Rain must run off the top of a drone's body while two battery fans blow about 45 l/s each out from under the cover. Zero is the body's centre, at the top of its hinge plates. The cover must clear an avionics box 85 mm high over x ±157 and y ±136, which falls to 44 mm at y ±190, and fan cowls 140 mm wide that fall from 45 mm at x ±605 to 22 mm at x ±726. Separate corner pieces carry it on studs at x ±594, y ±212 and x ±745, y ±195. Two satellite receivers at x ±112 need round windows of 110 mm, lifting eyes at x ±700, y ±212 stay uncovered, and the body ends at x ±856. Twenty a year.

At 20 a year a pressed or moulded cover isn't worth its tool. I cut the roof from one 1 mm sheet of 5052 and fold it with four bends of 3 mm radius, then paint it.

The flat top stands 96 mm high, which clears the top of the avionics box by 10 mm. The sides fall at about 40° and the long ends at 11°, just over the fan cowls. The side and end slopes don't meet at the corners. That keeps the flat blank simple and needs no welded seam. The separate corner pieces close the gaps, held by tapping screws along the slopes' edges.

The ends carry 28 slots, 10 mm wide and about 140 long on average. Their area is 0.039 m², so 90 l/s leaves at 2.3 m/s. Some rain enters there, so what lies beneath must be sealed.

The end slopes reach no more than 184 mm from the centre line, which leaves the lifting eyes free.

The model, in CadQuery:

```python
"""Roof."""

import math
import cadquery as cq

ROOF_T, ROOF_BEND, ROOF_RISE = 1, 3, 96
RIDGE_X, RIDGE_Y, EAVE_X, EAVE_Y, GABLE_X, GABLE_Y = 364, 135, 548, 246, 852, 184
EDGE_Z = 1.5
VENTS, VENT_W = 7, 10
WINDOW_D = 110
SCREW_D = 3.4
SIDE_SCREW_AT = (0.16, 0.5, 0.84)
END_SCREW_AT = [0.09 + 0.16 * k for k in range(6)]
RECEIVERS = [(-112, 0), (112, 0)]
BOTH = (-1, 1)
nick = 3


def slope_angle(run):
    return math.atan2(ROOF_RISE - EDGE_Z, run)


def setback(run):
    """How far the bend reaches from the ridge into the sheet on either side of it."""
    return (ROOF_BEND + ROOF_T) * math.tan(slope_angle(run) / 2)


def flap(ridge, foot, ridge_half, foot_half, top_half, corner):
    """A sloping panel towards +x with its bend. Its workplane lies on the outside, with x down the slope from the ridge."""
    run = foot - ridge
    angle, back = slope_angle(run), setback(run)
    length = math.hypot(run, ROOF_RISE - EDGE_Z)
    s, c = math.sin(angle), math.cos(angle)
    half = ridge_half + (foot_half - ridge_half) * back / length

    outline = (
        cq.Sketch()
        .polygon([(back, -half), (length, -foot_half), (length, foot_half), (back, half), (back, -half)])
        .vertices(">X")
        .fillet(corner)
    )
    slope = cq.Plane(origin=(ridge, 0, ROOF_RISE), xDir=(c, 0, -s), normal=(s, 0, c))
    panel = cq.Workplane(slope).placeSketch(outline).extrude(-ROOF_T)

    def arc_point(r, a):
        return (ridge - back + r * math.sin(a), ROOF_RISE - ROOF_BEND - ROOF_T + r * math.cos(a))

    outer = ROOF_BEND + ROOF_T
    bend = (
        cq.Workplane("XZ")
        .moveTo(*arc_point(outer, 0))
        .threePointArc(arc_point(outer, angle / 2), arc_point(outer, angle))
        .lineTo(*arc_point(ROOF_BEND, angle))
        .threePointArc(arc_point(ROOF_BEND, angle / 2), arc_point(ROOF_BEND, 0))
        .close()
        .extrude(min(half, top_half), both=True)
    )
    return panel.union(bend)


# Flat top with nicked corners and a window over each satellite receiver
top_x = RIDGE_X - setback(GABLE_X - RIDGE_X)
top_y = RIDGE_Y - setback(EAVE_Y - RIDGE_Y)
corner_cut = top_x + top_y - (RIDGE_X + RIDGE_Y - nick)
top = (
    cq.Workplane("XY", origin=(0, 0, ROOF_RISE))
    .rect(2 * top_x, 2 * top_y)
    .extrude(-ROOF_T)
    .edges("|Z")
    .chamfer(corner_cut)
    .pushPoints(RECEIVERS)
    .hole(WINDOW_D, ROOF_T)
)

# Side slope
side_length = math.hypot(EAVE_Y - RIDGE_Y, ROOF_RISE - EDGE_Z)
SIDE_SCREWS = [(side_length * f, b * (RIDGE_X + (EAVE_X - RIDGE_X) * f - 17)) for f in SIDE_SCREW_AT for b in BOTH]
side = (
    flap(RIDGE_Y, EAVE_Y, RIDGE_X - nick, EAVE_X, top_x - corner_cut, 1)
    .pushPoints(SIDE_SCREWS)
    .hole(SCREW_D, ROOF_T)
)

# End slope
end_length = math.hypot(GABLE_X - RIDGE_X, ROOF_RISE - EDGE_Z)
END_SCREWS = [(end_length * f, b * (RIDGE_Y + (GABLE_Y - RIDGE_Y) * f - 13)) for f in END_SCREW_AT for b in BOTH]
end = (
    flap(RIDGE_X, GABLE_X, RIDGE_Y - nick, GABLE_Y, top_y - corner_cut, 2)
    .pushPoints(END_SCREWS)
    .hole(SCREW_D, ROOF_T)
)

# Vents in two chevron rows on each end
end_slope = cq.Plane(
    origin=(RIDGE_X, 0, ROOF_RISE),
    xDir=(GABLE_X - RIDGE_X, 0, EDGE_Z - ROOF_RISE),
    normal=(ROOF_RISE - EDGE_Z, 0, GABLE_X - RIDGE_X),
)
stretch = end_length / (GABLE_X - RIDGE_X)
for k in range(VENTS):
    x0, y0 = (395 + 52 * k - RIDGE_X) * stretch, 28
    x1, y1 = (476 + 57 * k - RIDGE_X) * stretch, 108 + 7.5 * k
    turn = math.degrees(math.atan2(y1 - y0, x1 - x0))
    slot = (
        cq.Workplane("XY")
        .box(math.hypot(x1 - x0, y1 - y0), VENT_W, 4 * ROOF_T)
        .edges("|Z")
        .fillet(3)
    )
    for b in BOTH:
        place = cq.Location(cq.Vector((x0 + x1) / 2, b * (y0 + y1) / 2, 0), cq.Vector(0, 0, 1), b * turn)
        end = end.cut(cq.Workplane(obj=slot.val().moved(end_slope.location * place)))

roof = top
for angle in (90, 270):
    roof = roof.union(side.rotate((0, 0, 0), (0, 0, 1), angle))
for angle in (0, 180):
    roof = roof.union(end.rotate((0, 0, 0), (0, 0, 1), angle))

result = roof
```
